This is the lower half of a drone speed controller's housing, welded to an upper half; x runs outward from the inner end and heights are from the seam. The board is 1 mm thick with its top at −1.15 mm, runs from x = 2.5 to 58 mm, is 15.6 mm wide at first and 21.6 mm beyond x = 18 mm, and has 1.7 mm holes at x = 20.9, y = ±8.4 mm. Over these holes the upper half has bosses that end 0.15 mm above the board, with 1.7 mm holes in line. On the seam lie three 4.6 mm sockets at y = 0 and ±7.6 mm, which end at x = 75 mm, and at the inner end two 2.3 mm leads at y = ±4.6 mm with a flat signal lead between. A soft pad, 22 × 19 × 1.75 mm at x = 38 mm, passes 3.3 W to a 31 × 21.5 mm metal plate outside, centred at x = 35 mm. UL 94 V-0 applies. We need 120,000 a year.

Heat leaves downward, so this half is built round an opening. A window of 22.6 × 19.6 mm lets the pad touch both board and metal plate. The plate lies in a pocket 0.3 mm deep, which locates it for bonding. With the board down on its bosses, the pad is squeezed from 1.75 to 1.35 mm. Once the halves are welded, it lifts the board through the 0.15 mm of play under the upper bosses and is left at 1.5 mm or a little more, still pressed on both faces.

The cover is moulded in PC-ABS V0, 1.3 mm thick with 3° draft. It is 25 mm wide and narrows to 19 mm at the inner end, following the board with about 0.3 mm to spare at the sides. The floor over the plate's pocket is only 1.0 mm thick and the half-tubes round the sockets 0.98 mm, so the grade must be listed V-0 at 0.97 mm or less, not just at 1.3 mm.

Two 1.4 mm pegs locate the board on low bosses. They stand on the wider ledge left inboard of the window. Their chamfered tips rise 0.35 mm above the seam to meet the upper half.

Half-tubes of 6.8 mm outside diameter support the sockets to their ends, tied by a web near the body. Half-round notches at the other end pass the leads.

The part in CadQuery (millimetres):

```python
"""ESC lower cover."""

import math

import cadquery as cq

ESC_HALF_H, ESC_WALL = 3.8, 1.3
ESC_NOSE_L, ESC_FLARE_L, ESC_BODY_L, ESC_L = 14, 17, 60, 75
ESC_NOSE_W, ESC_W = 19, 25
ESC_DRAFT = 3
SOCKET_YS = [-7.6, 0, 7.6]
SOCKET_TUBE_D = 6.8
SOCKET_SEAT_D = 4.85
HEAT_PLATE_X = 35
HEAT_PLATE = (31, 21.5)
HEAT_PLATE_R = 2
HEAT_PLATE_SINK = 0.3
THERMAL_PAD_X, THERMAL_PAD = 38, (22, 19)  # under all six switches and their vias
POWER_LEAD_D = 2.3
SIGNAL_LEAD_D = 1.2
POWER_LEAD_Y = 4.6
ESC_BOARD_T = 1
ESC_BOARD_TOP = -POWER_LEAD_D / 2
ESC_BOARD_Z = ESC_BOARD_TOP - ESC_BOARD_T
PEGS = [(20.9, -8.4), (20.9, 8.4)]
PEG_D = 1.4
PEG_BOSS_D = 3.7


def mirrored(points):
    """A half outline above the x axis, closed by its mirror image; anticlockwise."""
    return [(x, -y) for x, y in points] + points[::-1]


def rounded_polygon(points, radius):
    """A polygon with one corner radius."""
    outline = cq.Wire.makePolygon([(x, y, 0) for x, y in points], close=True)
    return outline.fillet2D(radius, outline.Vertices())


def esc_plan(inset=0):
    x0, x1 = inset, ESC_BODY_L - inset
    nose, body, shift = ESC_NOSE_W / 2 - inset, ESC_W / 2 - inset, 0.41 * inset
    return rounded_polygon(mirrored([(x0, nose), (ESC_NOSE_L + shift, nose), (ESC_FLARE_L + shift, body), (x1, body)]), max(2.5 - inset, 1))


def drafted(plan, depth):
    """A plan carried down from z = 0, its walls drawn in by the draft."""
    end = plan.offset2D(-depth * math.tan(math.radians(ESC_DRAFT)), "intersection")[0]
    return cq.Workplane(obj=cq.Solid.makeLoft([plan, end.moved(cq.Location((0, 0, -depth)))]))


def esc_room():
    """The hollow of one cover, with the seats of the sockets and the ways of the leads."""
    seats = (
        cq.Workplane("YZ")
        .workplane(offset=ESC_BODY_L - ESC_WALL - 0.5)
        .pushPoints([(y, 0) for y in SOCKET_YS])
        .circle(SOCKET_SEAT_D / 2)
        .extrude(ESC_L - ESC_BODY_L + ESC_WALL + 0.5)
    )
    power_leads = (
        cq.Workplane("YZ")
        .pushPoints([(POWER_LEAD_Y, 0), (-POWER_LEAD_Y, 0)])
        .circle(POWER_LEAD_D / 2 + 0.15)
        .extrude(ESC_WALL + 0.5)
    )
    signal_leads = cq.Workplane("YZ").slot2D(3.6, SIGNAL_LEAD_D + 1.3).extrude(ESC_WALL + 0.5)
    return (
        drafted(esc_plan(ESC_WALL), ESC_HALF_H - ESC_WALL)
        .faces("<Z").edges().fillet(0.35)
        .union(seats)
        .union(power_leads)
        .union(signal_leads)
    )


def esc_shell():
    tubes = (
        cq.Workplane("YZ")
        .workplane(offset=ESC_BODY_L - 1)
        .pushPoints([(y, 0) for y in SOCKET_YS])
        .circle(SOCKET_TUBE_D / 2)
        .extrude(ESC_L - ESC_BODY_L + 1)
    )
    web = (  # web that ties the three tubes
        cq.Workplane("YZ")
        .workplane(offset=ESC_BODY_L - 1)
        .rect(SOCKET_YS[-1] - SOCKET_YS[0], 4)
        .extrude((ESC_L - ESC_BODY_L) / 2 + 1)
    )
    upper_half = cq.Workplane("XY").box(4 * ESC_L, 2 * ESC_W, 4 * ESC_HALF_H, centered=(True, True, False))
    return (
        drafted(esc_plan(), ESC_HALF_H)
        .faces("<Z").edges().fillet(1)
        .union(tubes)
        .union(web)
        .cut(upper_half)
        .cut(esc_room())
    )


def rounded_pocket(x, length, width, radius, depth):
    """A pocket tool that rises from the outer face of the cover."""
    return (
        cq.Workplane("XY", origin=(x, 0, -ESC_HALF_H))
        .box(length, width, depth, centered=(True, True, False))
        .edges("|Z").fillet(radius)
    )


shell, floor = esc_shell(), ESC_WALL - ESC_HALF_H
bosses = (
    cq.Workplane("XY", origin=(0, 0, floor))
    .pushPoints(PEGS)
    .circle(PEG_BOSS_D / 2)
    .extrude(ESC_BOARD_Z - floor)
)
pegs = (
    cq.Workplane("XY", origin=(0, 0, floor))
    .pushPoints(PEGS)
    .circle(PEG_D / 2)
    .extrude(ESC_BOARD_TOP + 1.5 - floor)
)
cover = (
    shell.union(bosses)
    .union(pegs)
    .faces(">Z").edges().chamfer(0.3)
    .cut(rounded_pocket(HEAT_PLATE_X, HEAT_PLATE[0] + 0.3, HEAT_PLATE[1] + 0.3, HEAT_PLATE_R, HEAT_PLATE_SINK))
    .cut(rounded_pocket(THERMAL_PAD_X, THERMAL_PAD[0] + 0.6, THERMAL_PAD[1] + 0.6, 1, ESC_WALL))
)

result = cover
```
